A guard under a robot vacuum keeps the brush rollers in. The user pinches two opposite latches with one hand to free it; this is the right-hand one. Datum: x from the middle of its finger place toward the other latch, y from the robot's middle to the rear, z above the floor, mm.

- Guard: floor from z 2.5 to 4.3, with a window from x -21 to 7.5, open from y 12.4 to the rear. Beside the window, the guard's rear rim stands from y 18.3 to 20.2, up to z 14. A square peg of 4.6 stands at (25, 14.7), top at z 9.5, with a 1.75 screw hole.
- Catch: a fixed ledge above the guard, x -7 to 7, rear edge at y 12.6, top at z 13.
- A wall stands at y 22.2, from z 11.5 up.
- The pinch pushes along +x, but the catch frees toward +y.
- It must spring back after years of weekly use, among hair and dust, and not scrape the floor.
- 300,000 a year.

Acetal keeps its spring over many bends, so pad, hook and spring are one moulding.

The hook is 10 mm wide and overlaps the ledge by 1.3 mm. A leaf 1.3 mm thick carries it, with about 14 mm free between the pad and the root. To let go over its whole width, it strains by about 0.8 %, which acetal stands for years. The hook's sloped top lets it snap in by itself.

The pad's outer end is cut at 45°. A finger that pinches along x therefore also pushes the pad to the rear, which draws the hook off its ledge. Two grooves give grip, and the pad's underside is at z 3, half a millimetre above the guard's, so it doesn't scrape.

The root is a block with a square pocket that fits over the peg. One screw clamps it through 1.5 mm of material, and the square keeps the latch from turning round that screw.

CAD program (build123d, mm):

```python
"""Guard latch. A ribbed finger pad on a leaf; the pad is at x = 0. Its outer end is raked, so that pinching the two pads draws their hooks back."""

import math
from build123d import *

THIN = 1.8  # the guard's floor
DRAFT = 0.6
SMALL_HOLE = 2.4
GUARD_Z = 2.5
CATCH_Z = 13
LATCH_PEG = 4.6  # square, to hold a latch against turning round its screw


def outline(*corners):
    """A polygon; a third number rounds that corner."""
    with BuildSketch() as sketch:
        Polygon(*[c[:2] for c in corners], align=None)
        for x, y, radius in (c for c in corners if len(c) > 2 and c[2]):
            fillet(sketch.vertices().sort_by_distance((x, y, 0))[0], radius)
    return sketch.sketch


def rect(x0, x1, y0, y1, radius=0):
    return outline((x0, y0, radius), (x1, y0, radius), (x1, y1, radius), (x0, y1, radius))


def panel(at, width, height, radius=0):
    return rect(at[0] - width / 2, at[0] + width / 2, at[1] - height / 2, at[1] + height / 2, radius)


def disc(at, radius):
    with BuildSketch() as sketch:
        with Locations(at[:2]):
            Circle(radius)
    return sketch.sketch


def prism(shape, root, tip, angle=DRAFT):
    """The outline at the level root, drawn to the level tip and narrowing on the way."""
    way = (0, 0, math.copysign(1, tip - root))
    with BuildPart() as body:
        extrude(Pos(0, 0, root) * shape, abs(tip - root), way)
        if angle:
            draft([f for f in body.faces() if abs(f.normal_at().Z) < 0.5], Plane((0, 0, root), z_dir=way), angle)
    return body.part


def slab(shape, z0, z1):
    return prism(shape, z0, z1, 0)


def rod(at, diameter, z0, z1):
    return slab(disc(at, diameter / 2), z0, z1)


def along_x(shape, x0, x1, angle=0):
    """An outline in y and z, drawn along x."""
    return Plane.YZ.location * prism(shape, x0, x1, angle)


LATCH_ROOT, LATCH_PEG_Z, LATCH_TOP = (25, 14.7), 9.5, 11

floor = GUARD_Z + THIN
hook = outline((12.8, 5), (14.6, 5), (14.4, CATCH_Z + 3.2), (13.2, CATCH_Z + 3.2), (11.3, CATCH_Z + 0.5), (11.3, CATCH_Z + 0.05), (12.75, CATCH_Z + 0.05))
with BuildPart() as latch:
    add([slab(outline((7, 12.8, 0.5), (7, 19, 0.5), (-10.5, 19, 0.5), (-10.5, 18), (-5.3, 12.8)), 3, 6), along_x(hook, -6, 6) & prism(rect(-5, 5, 10, 20), 5, 17)])
    add([prism(rect(4, LATCH_ROOT[0], 14.3, 15.6), floor + 0.2, LATCH_PEG_Z),
        prism(panel(LATCH_ROOT, LATCH_PEG + 2.6, LATCH_PEG + 2.3, 1), floor + 0.2, LATCH_TOP)])
    add([prism(panel(LATCH_ROOT, LATCH_PEG + 0.1, LATCH_PEG + 0.1), floor - 1, LATCH_PEG_Z), rod(LATCH_ROOT, SMALL_HOLE, LATCH_PEG_Z, LATCH_TOP)],
        mode=Mode.SUBTRACT)
    add([slab(rect(-4, 5.5, y, y + 1), 3, 3.5) for y in (14, 16.6)], mode=Mode.SUBTRACT)

result = latch.part
```
